Inside a cooker's housing two curved 1 mm steel guards keep electric leads away from the hot drum. Each must stand off the shell at four points, and I want one standoff for all eight.

Radii from the drum's axis: the shell's inside is 333.8 mm, the guard's outer face 313 mm. Leads of up to 8 mm run through the space between. The guard is fixed from the drum's side with M5 x 10 button screws and must come off again for service, when nobody can reach behind it. The shell's outside is polished and visible, so no hole may go through it.

Loads are small, say 50 N if the guard is knocked as the drum is lowered in. It gets hot and sometimes damp there. 1600 a year.

Nobody can hold a nut behind the guard and the shell can't be drilled, so the thread has to be in the standoff, and the standoff is welded to the shell's inside.

A plain round boss is enough. Its length is the gap between the two radii, 20.8 mm, less 0.04 for a flat end against a curved wall: 20.76 mm. The wall curves by 7² / (2 x 333.8) = 0.07 mm under that end, so the boss holds the guard 0.03 mm further in than drawn, which does no harm. At 14 mm diameter there are 4.5 mm of metal round the M5 thread, so the weld stays away from it, and the leads still have room to pass.

The thread runs right through, which suits tapping and leaves no blind bottom. An M5 x 10 screw through the 1 mm guard gets 9 mm of it. The guard's end has a 0.3 mm chamfer.

It is turned from 304 bar, tapped and parted off in one go, which is what 1600 small round pieces a year call for. 304 also matches the shell for welding.

The model, in build123d:

```python
"""Guard boss. z = 0 is the guard's end, 313 mm from the drum's axis; z points outward to the shell."""

import math
from build123d import *

SKIN = 1.2
SHELL_R = 335
SHELL_IN = SHELL_R - SKIN
FORMER_R = 313
FORMER_T = 2
BOSS_D = 14
GUARD_R = 312
GUARD_T = 1


def chamfered(points):
    """A turned outline (r, z): a third number at a corner is its chamfer."""
    out = []
    for k, p in enumerate(points):
        if len(p) == 2:
            out.append(tuple(p))
            continue
        for q in (points[k - 1], points[(k + 1) % len(points)]):
            f = p[2] / math.dist(p[:2], q[:2])
            out.append((p[0] + f * (q[0] - p[0]), p[1] + f * (q[1] - p[1])))
    return out


def half_section(points):
    return Face(Wire.make_polygon([(r, 0, z) for r, z in chamfered(points)]))


COIL_BOSS, GUARD_BOSS = ([(2.5, 0), (BOSS_D / 2, 0, 0.3), (BOSS_D / 2, length), (2.5, length)]
                         for length in (SHELL_IN - r - 0.04 for r in (FORMER_R + FORMER_T, GUARD_R + GUARD_T)))
outline = GUARD_BOSS

with BuildPart() as part:
    revolve(half_section(outline), Axis.Z)

result = part.part
```
